One end cabinet of an electric vehicle holds the drives of two wheel units. They should be wired on the bench and go in as one assembly. 60 are needed a year.

To be carried, all screwed from the front:
- two traction controllers, 180 x 260 mm, four M6 each on 156 x 242 mm, about 75 W of heat each in mean service;
- two steering drives, 110 x 200 mm, two M5 at opposite corners;
- a fuse block, 230 x 80 mm, and a relay, 110 x 80 mm, two M5 each;
- two circuit boards, 110 x 80 mm, on M3 posts at 100 x 70 mm.

The units' flanges are 4 mm thick and weigh 13 kg with their housings. Behind is a flat 12 mm steel wall, painted with the frame, with M8 threads at the corners of a 704 x 364 mm rectangle. The way in is a door opening of 770 x 416 mm. Housings must be earthed through their mounting. The cabinet is dry but sealed, so heat leaves only through its walls.

Heat, earth and the door opening settle this plate. It is 740 x 400 mm, which passes the opening with 15 mm a side and 8 mm above and below, and still holds every unit.

I choose 10 mm of 5052 aluminium. It spreads the controllers' heat to the steel wall far better than a steel plate would, and weighs about 8 kg, so the loaded plate is some 21 kg. It stays bare, because paint would hinder both heat and earth. The wall's paint would do the same and leave the earth to the threads of four screws, so the wall must be masked before painting over the 740 x 400 mm where the plate lies, threads included. Ten millimetres also gives a 12 mm screw, less the 4 mm flange, 8 mm of thread, with no nuts behind the plate.

The controllers stand side by side, 15 mm apart, with the fuse block 20 mm below them. The steering drives are beside them, over the two boards. Four 9 mm holes take the wall's M8 screws. The laser cuts these and the outline. The threaded holes, too small for it in 10 mm plate, are drilled and tapped.

The part in CadQuery (millimetres):

```python
"""Drive plate."""

import cadquery as cq

MOUNT_T = 10
MOUNT_SIZE = (740, 400)
MOUNT_SCREWS = [(u, v) for u in (-352, 352) for v in (-182, 182)]
BOARD_HOLES = [(u, v) for u in (-50, 50) for v in (-35, 35)]
BOARDS_AT = [(125, -120), (255, -120)]
UNITS = {
    "Traction controller": (180, 260, 6),
    "Steering drive": (110, 200, 5),
    "Fuse block": (230, 80, 5),
    "Towing relay": (110, 80, 5),
}
DRIVES = {"Traction controller": [(-240, 50), (-45, 50)], "Steering drive": [(125, 75), (255, 75)], "Fuse block": [(-205, -140)], "Towing relay": [(-15, -140)]}
CLEAR = {3: 3.4, 4: 4.5, 5: 5.5, 6: 6.6, 8: 9, 10: 11, 12: 13.5, 16: 17.5, 20: 22}


def moved(points, by):
    return [(u + by[0], v + by[1]) for u, v in points]


def unit_screws(name):
    """Heavy units have a screw at each corner, light ones at two."""
    w, h, _ = UNITS[name]
    u, v = w / 2 - 12, h / 2 - 9
    return [(-u, -v), (u, v), (-u, v), (u, -v)][:4 if w * h > 40000 else 2]


BOARD_POSTS = [p for at in BOARDS_AT for p in moved(BOARD_HOLES, at)]

plate = (
    cq.Workplane("XY")
    .box(*MOUNT_SIZE, MOUNT_T, centered=(True, True, False))
    .edges("|Z")
    .fillet(8)
    .faces(">Z")
    .workplane(origin=(0, 0, MOUNT_T))
    .pushPoints(MOUNT_SCREWS)
    .hole(CLEAR[8])
)
for name, spots in DRIVES.items():
    points = [p for at in spots for p in moved(unit_screws(name), at)]
    plate = (
        plate.faces(">Z")
        .workplane(origin=(0, 0, MOUNT_T))
        .pushPoints(points)
        .hole(UNITS[name][2])
    )
plate = (
    plate.faces(">Z")
    .workplane(origin=(0, 0, MOUNT_T))
    .pushPoints(BOARD_POSTS)
    .hole(3)
)

result = plate
```
